Each vacuum pump has three of these jets, 1,500 a year in all, which meter oil from a gallery into its evacuated chambers. A jet sits in an M8 hole, 17 mm deep, that crosses the 5 mm gallery 7.5 mm below the seat face and leads on into the vacuum; for two of the three the gallery must stay open past the jet, because it also feeds a bearing. The oil comes at atmospheric pressure through a screen with 0.15 mm openings, each jet should pass 2 to 3 mL/s of it when warm, and a spanner must reach the jet in a gap 26 mm wide so that it can be taken out and cleaned.

A hole of 0.6 mm does the metering. One bar drives oil at about 15 m/s, so 0.55 × 0.28 mm² × 15 m/s = 2.3 mL/s, still to be tested. The hole is four screen openings wide, so what passes the screen passes the jet.

It is drilled from the side into a 3.5 mm bore that is closed toward the head. The wall there is only 1.25 mm thick, which keeps the fine drilling short.

A waist of 6 mm diameter, from 6 to 11 mm under the head, lies round the gallery once a 1 mm copper washer is fitted. Oil reaches the hole however far the jet is turned, and the ring of space leaves about 6 mm² for the flow to the bearing.

The thread below the waist is set in sealant, or oil would bypass the hole. The jet is turned from 13 mm hexagon brass, which drills cleanly and leaves room for a socket in the gap.

CAD program (build123d, mm):

```python
"""Oil jet. Oil from the gallery goes round its waist, in by the orifice and down the bore; z = 0 is under its head"""

from math import copysign, cos, radians, sin
from build123d import *

JET_FLATS = 13
JET_HEAD = 6
JET_BORE, ORIFICE_D = 3.5, 0.6  # four meshes of the screen wide; it passes 2.3 mL/s of warm oil
JET_WAIST_D, JET_WAIST, ORIFICE_AT = 6, (-11, -6), -8.5
JET_THREAD = (8, 1.25, -16, 0)
CUT = Mode.SUBTRACT


def polar(r, angle, centre=(0, 0)):
    return centre[0] + r * cos(radians(angle)), centre[1] + r * sin(radians(angle))


def radial(angle, z=0, centre=(0, 0)):
    """A plane through a piece's axis that looks outward at that angle."""
    return Plane((*centre, z), x_dir=(0, 0, 1), z_dir=(*polar(1, angle), 0))


def outline(corners):
    """A polygon; a third number rounds its corner."""
    clockwise = sum(a[0] * b[1] - a[1] * b[0] for a, b in zip(corners, corners[1:] + corners[:1])) < 0
    with BuildSketch() as sketch:
        Polygon(*[c[:2] for c in (corners[::-1] if clockwise else corners)], align=None)
        for corner in corners:
            if len(corner) == 3:
                fillet(sketch.vertices().sort_by_distance((*corner[:2], 0))[0], corner[2])
    return sketch.sketch


def prism(shape, z0, z1, on=Plane.XY, mode=Mode.ADD, taper=0):
    extrude(on.offset(z0) * shape, abs(z1 - z0), dir=on.z_dir * (1 if z1 > z0 else -1), taper=taper, mode=mode)


def rod(d, z0, z1, at=((0, 0),), on=Plane.XY, mode=Mode.ADD):
    with BuildSketch() as sketch:
        with Locations(*at):
            Circle(d / 2)
    prism(sketch.sketch, z0, z1, on, mode)


def drill(d, z0, z1, at=((0, 0),), on=Plane.XY):
    rod(d, z0, z1, at, on, CUT)


def turned(profile, on=Plane.XY, mode=Mode.ADD):
    """A profile of (radius, height) revolved about the plane's normal."""
    revolve(on * (Plane.XZ * outline(profile)), Axis(on.origin, on.z_dir), mode=mode)


def hexagon(flats, z0, z1, on=Plane.XY, sides=6):
    """Spanner flats with chamfered corners."""
    corner = flats / 2 / cos(radians(180 / sides)) + 0.01
    edge = (corner - flats / 2) * 0.7
    with BuildPart() as head:
        with BuildSketch(Plane.XY.offset(z0)):
            RegularPolygon(flats / 2, sides, major_radius=False)
        extrude(amount=z1 - z0)
        turned([(0, z0), (flats / 2 - 0.1, z0), (corner, z0 + edge), (corner, z1 - edge), (flats / 2 - 0.1, z1), (0, z1)], mode=Mode.INTERSECT)
    add(on * head.part)


def thread_end(pitch, start, shoulder):
    """Where a thread's relief begins, two pitches short of the shoulder."""
    return shoulder + copysign(2 * pitch, start - shoulder)


def male_thread(d, pitch, tip, shoulder):
    """The profile from a thread's chamfered tip to its relief."""
    depth, end = 0.7 * pitch, thread_end(pitch, tip, shoulder)
    return [(d / 2 - depth, tip), (d / 2, tip + copysign(depth, shoulder - tip)), (d / 2, end), (d / 2 - depth, end), (d / 2 - depth, shoulder)]


(d, _, tip, _), (low, high) = JET_THREAD, JET_WAIST
with BuildPart() as jet:
    turned([(0, tip), *male_thread(*JET_THREAD), (0, 0)])
    hexagon(JET_FLATS, 0, JET_HEAD)
    turned([(JET_WAIST_D / 2, low), (d, low), (d, high), (JET_WAIST_D / 2, high)], mode=CUT)
    drill(JET_BORE, tip, high)
    drill(ORIFICE_D, 0, d, on=radial(90, ORIFICE_AT))

result = jet.part
```
